A robot's tool flange turns in a 70 × 86 × 8 mm crossed-roller bearing, and this ring carries the bearing's outer race on the front of the 118 mm wrist body. The body has an 88 mm bore, 2.5 mm deep, centred 1.3 mm above the flange axis, and eight M4 threads on a 97 mm circle, the first 22.5° from level; the race starts 2 mm ahead of the body's face, and a seal ring 108 mm across sits 8.5 mm ahead of it, taking the last 1.5 mm of the race and the same eight screws. At assembly the flange's gear must move 0.08 mm each way, square to that offset, to set its mesh with a fixed pinion, and then hold against 590 N of tooth load, on each of 3,000 robots a year.

The mesh has to be set finely and then stay put, in a part only a few millimetres thick. The body's offset bore makes this possible. I give the ring a spigot that is 1.3 mm eccentric to its bearing seat, so turning the ring by 3.5° moves the gear 1.3 × sin 3.5° = 0.08 mm. Eight curved slots, 5 mm wide, allow that turn.

Once the screws are tight they grip with 8 × 4 kN × 0.15 = 4.8 kN, far above the 590 N that tries to shift the ring.

It is turned from 6061 tube, with a second, offset chucking for the spigot, then slotted, and painted only where it shows: a film on the spigot, the seat or the clamped faces would spoil the fits and let the screws slacken. The spigot is 2 mm long and 1.7 mm thick at its thinnest side; it only locates. The bearing seat is 86.05 mm, a sliding fit that the seal ring clamps, against a shoulder left by the 82 mm bore.

The part in OpenSCAD (millimetres):

```openscad
// Wrist head. Z runs forward along the flange axis and Y points up; the wrist body's face lies at z = 74.

$fn = 360;
eps = 0.01;

LEAD_IN = 0.4;
EASY = 0.05; // play of a ring or spigot that slides in and is then clamped
SLOT_SWING = 3.5;

WRIST_R = 59;
WRIST_FRONT = 74;
J6_BEARING = [70, 86, 8];
J6_BEARING_AT = 76;
HEAD_CIRCLE = 97;
HEAD_SPIGOT = 88;
HEAD_THROW = [0, 1.3];
HEAD_FACE = 82.5;
HEAD_BACK = WRIST_FRONT - 2;
HEAD_BORE = 82;
SLOT_D = 5;
SLOT_DEPTH = 9;
SLOT_COUNT = 8;

function polar(radius, angle, centre = [0, 0]) =
    centre + radius * [cos(angle), sin(angle)];

// A slot that curves round the z axis, centred on +x.
module curved_slot(radius, d, swing) {
    r = d / 2;
    polygon([
        for (a = [-swing + 0.5 : 0.5 : swing - 0.5]) polar(radius + r, a),
        for (a = [0 : 5 : 180]) polar(r, swing + a, polar(radius, swing)),
        for (a = [-swing + 0.5 : 0.5 : swing - 0.5]) polar(radius - r, -a),
        for (a = [180 : 5 : 360]) polar(r, a - swing, polar(radius, -swing))
    ]);
}

module flange() {
    rotate_extrude()
        polygon([
            [0, WRIST_FRONT],
            [WRIST_R - LEAD_IN, WRIST_FRONT],
            [WRIST_R, WRIST_FRONT + LEAD_IN],
            [WRIST_R, HEAD_FACE - LEAD_IN],
            [WRIST_R - LEAD_IN, HEAD_FACE],
            [0, HEAD_FACE]
        ]);
}

module eccentric_spigot() {
    r = (HEAD_SPIGOT - 0.04) / 2;
    translate(HEAD_THROW)
        rotate_extrude()
            polygon([
                [0, HEAD_BACK],
                [r - LEAD_IN, HEAD_BACK],
                [r, HEAD_BACK + LEAD_IN],
                [r, WRIST_FRONT + 1],
                [0, WRIST_FRONT + 1]
            ]);
}

module bore() {
    r = HEAD_BORE / 2;
    seat_r = (J6_BEARING[1] + EASY) / 2;
    rotate_extrude()
        polygon([
            [0, HEAD_BACK - eps],
            [r + LEAD_IN + eps, HEAD_BACK - eps],
            [r, HEAD_BACK + LEAD_IN],
            [r, J6_BEARING_AT - LEAD_IN],
            [r + LEAD_IN, J6_BEARING_AT],
            [seat_r, J6_BEARING_AT],
            [seat_r, HEAD_FACE - LEAD_IN],
            [seat_r + LEAD_IN + eps, HEAD_FACE + eps],
            [0, HEAD_FACE + eps]
        ]);
}

module screw_slots() {
    for (k = [0 : SLOT_COUNT - 1])
        rotate(22.5 + 360 * k / SLOT_COUNT)
            translate([0, 0, HEAD_FACE - SLOT_DEPTH])
                linear_extrude(SLOT_DEPTH + eps)
                    curved_slot(HEAD_CIRCLE / 2, SLOT_D, SLOT_SWING);
}

difference() {
    union() {
        flange();
        eccentric_spigot();
    }
    bore();
    screw_slots();
}
```
